This arm carries the left rear wheel of a 300 kg rover; two a year. From the centre of the cross beam's end plate, the axle lies 509 mm aft and 180 mm down. The plate is 132 mm across, with a 50 mm cable bore and, on a 110 mm circle, two 10 mm dowels square to the line to the axle and four M8 threads at 45° to it. The wheel drive has a 106 mm spigot and six M5 threads on 116 mm; its encoder stands 14 mm back through the seat. A fender needs M5 threads outside, 80, 125 and 262 mm from the axle toward the plate, 22 mm either side of the line. Cables run from plate to drive, out of the mud. An M10 breather, 32 mm across, must sit above the beam and vent the drive. The wheel pushes up with 981 N at worst. Up to 30 mm of thickness is free.

A cable path, an air path and a drive seat all have to fit inside one stiff bar. So I mill it from 25.4 mm 6061 plate, with every pocket open to the inner face, where a thin cover and the end plate shut them.

The leg is 80 mm wide. Just outside the end plate it sees about 430 Nm. With the 20 × 19 mm cable channel cut out, the section modulus is 26,800 mm³, so bending is only 16 MPa.

Both ends swell to 152 mm. At the axle a 128 mm pocket clears the heads of the drive's screws and leaves a 6.4 mm floor for them to clamp. At the beam the dowels carry the 499 Nm, 4.5 kN each, in reamed holes.

A knuckle rises 108 mm above the beam's centre. The breather screws into its top edge, and a milled passage leads from there into the cable channel and so to the drive.

The model, in build123d:

```python
"""Left trailing arm. From the end plate's centre on the inner face, x runs down the leg to the axle and z outward; the upper side, with the knuckle, is toward -y."""

import math
from build123d import *

BAR = 15.875
PITCH = {2.5: 0.45, 3: 0.5, 4: 0.7, 5: 0.8, 6: 1, 8: 1.25, 10: 1.5}
CLEAR = {2.5: 2.9, 3: 3.4, 4: 4.5, 5: 5.5, 6: 6.6, 8: 9, 10: 11}
TUB_LENGTH = 1130
TYRE_D = 550
AXLE_Y = (-15, 655, 1745)
AXLE_Z = TYRE_D / 2
DRIVE_PILOT = 106
DRIVE_PCD = 116
REAR_PIVOT_Z = 455
PIN_FACE = 52
BEAM, BEAM_WIDTH, BEAM_BOSS, BEAM_POCKET, CHANNEL = 25.4, 80, 152, 128, (20, 19)
CROSS_BEAM = 76.2
END_PCD = 110
END_DOWEL = 10
CROSS_BEAM_Y = TUB_LENGTH + PIN_FACE + BAR + CROSS_BEAM / 2
TRAIL = (AXLE_Y[2] - CROSS_BEAM_Y, AXLE_Z - REAR_PIVOT_Z)
TRAIL_LENGTH, TRAIL_ANGLE = math.hypot(*TRAIL), math.degrees(math.atan2(TRAIL[1], TRAIL[0]))
KNUCKLE = [(-60, -46), (-103, 12, 40), (-103, 108, 8), (-52, 108, 8), (-38, 90, 12), (16, 90, 14), (54, 53)]  # the head of a trailing arm: aft and up from the cross beam
BREATHER_AT = (-79, KNUCKLE[2][1])
BREATHER_THREAD = 10
AIR_WAY = [(0, 0), (-66, 24), (-79, 76)]
PZ = (0, 0, 1)
CENTRE, CUT = [(0, 0)], Mode.SUBTRACT


def polar(radius, angle, centre=(0, 0)):
    return centre[0] + radius * math.cos(math.radians(angle)), centre[1] + radius * math.sin(math.radians(angle))


def circle_of(pcd, count, start=0, centre=(0, 0)):
    return [polar(pcd / 2, start + 360 * k / count, centre) for k in range(count)]


def turned(points, angle, centre=(0, 0)):
    return [polar(math.hypot(x, y), angle + math.degrees(math.atan2(y, x)), centre) for x, y in points]


TRAIL_COVER_SCREWS = [(u, v) for u in (110, 260, 410) for v in (-27, 27)] + circle_of(140, 3, 0, (TRAIL_LENGTH, 0))[:1] + turned([(-56, 86), (-92, 28)], -TRAIL_ANGLE)
TRAIL_FENDER_SCREWS = [(u, v) for u in (-262, -125, -80) for v in (-22, 22)]
END_DOWELS = circle_of(END_PCD, 2, 90)


def outline(points, plane=Plane.XY):
    """A polygon; a third number on a point rounds that corner."""
    with BuildSketch(plane) as sketch:
        Polygon(*[p[:2] for p in points], align=None)
        for x, y, radius in (p for p in points if len(p) == 3):
            fillet(sketch.vertices().sort_by_distance((x, y, 0))[0], radius)
    return sketch.sketch


def prism(points, z0, z1, plane=Plane.XY, mode=Mode.ADD):
    extrude(outline(points, plane.offset(z0)), z1 - z0, dir=plane.z_dir, mode=mode)


def bosses(points, d, z0, z1, plane=Plane.XY, mode=Mode.ADD):
    with Locations(*[plane.location * Pos(x, y, (z0 + z1) / 2) for x, y in points]):
        Cylinder(d / 2, abs(z1 - z0), mode=mode)


def holes(points, d, z0, z1, plane=Plane.XY):
    bosses(points, d, z0, z1, plane, CUT)


def tapped(points, size, mouth, depth, plane=Plane.XY):
    """Blind threads, with the tap drill three pitches deeper; a negative depth goes down."""
    holes(points, size, mouth, mouth + depth, plane)
    holes(points, round(size - PITCH[size] + 0.01, 1), mouth, mouth + depth + math.copysign(3 * PITCH[size], depth), plane)


def drive_socket(centres):
    """The round room behind a wheel drive and its pilot bore."""
    holes(centres, BEAM_POCKET, 0, CHANNEL[1])
    holes(centres, DRIVE_PILOT + 0.2, 0, BEAM)


def channel(start, end):
    with BuildSketch() as sketch:
        SlotCenterPoint(((start[0] + end[0]) / 2, (start[1] + end[1]) / 2), end, CHANNEL[0])
    extrude(sketch.sketch, CHANNEL[1], dir=PZ, mode=CUT)


def trailing_outline(thickness):
    with BuildSketch() as sketch:
        with Locations((0, 0), (TRAIL_LENGTH, 0)):
            Circle(BEAM_BOSS / 2)
        Rectangle(TRAIL_LENGTH, BEAM_WIDTH, align=(Align.MIN, Align.CENTER))
        fillet([v for edge in sketch.edges().filter_by(GeomType.LINE) for v in edge.vertices()], 20)
    extrude(sketch.sketch, thickness)
    prism(KNUCKLE, 0, thickness, Plane.XY.rotated((0, 0, -TRAIL_ANGLE)))


def make_right_trailing_arm():
    axle = (TRAIL_LENGTH, 0)
    with BuildPart() as part:
        trailing_outline(BEAM)
        holes(circle_of(END_PCD, 4, 45), CLEAR[8], 0, BEAM)
        holes(END_DOWELS, END_DOWEL, 0, BEAM)
        drive_socket([axle])
        channel((0, 0), axle)
        holes(CENTRE, 60, 0, CHANNEL[1])
        holes(circle_of(DRIVE_PCD, 6, 30, axle), CLEAR[5], 0, BEAM)
        tapped(TRAIL_COVER_SCREWS, 5, 0, 13)
        tapped(turned(TRAIL_FENDER_SCREWS, 0, axle), 5, BEAM, -11)
        air_way = turned(AIR_WAY, -TRAIL_ANGLE)  # from the breather to the cable channel and the wheel drive
        for start, end in zip(air_way, air_way[1:]):
            channel(start, end)
        crown = Plane(Rot(0, 0, -TRAIL_ANGLE) * Pos(*BREATHER_AT, BEAM / 2) * Rot(-90, 0, 0))
        tapped(CENTRE, BREATHER_THREAD, 0, -20, crown)
    return part.part


with BuildPart() as part:
    add(make_right_trailing_arm())
    mirror(about=Plane.XZ, mode=Mode.REPLACE)

result = part.part
```
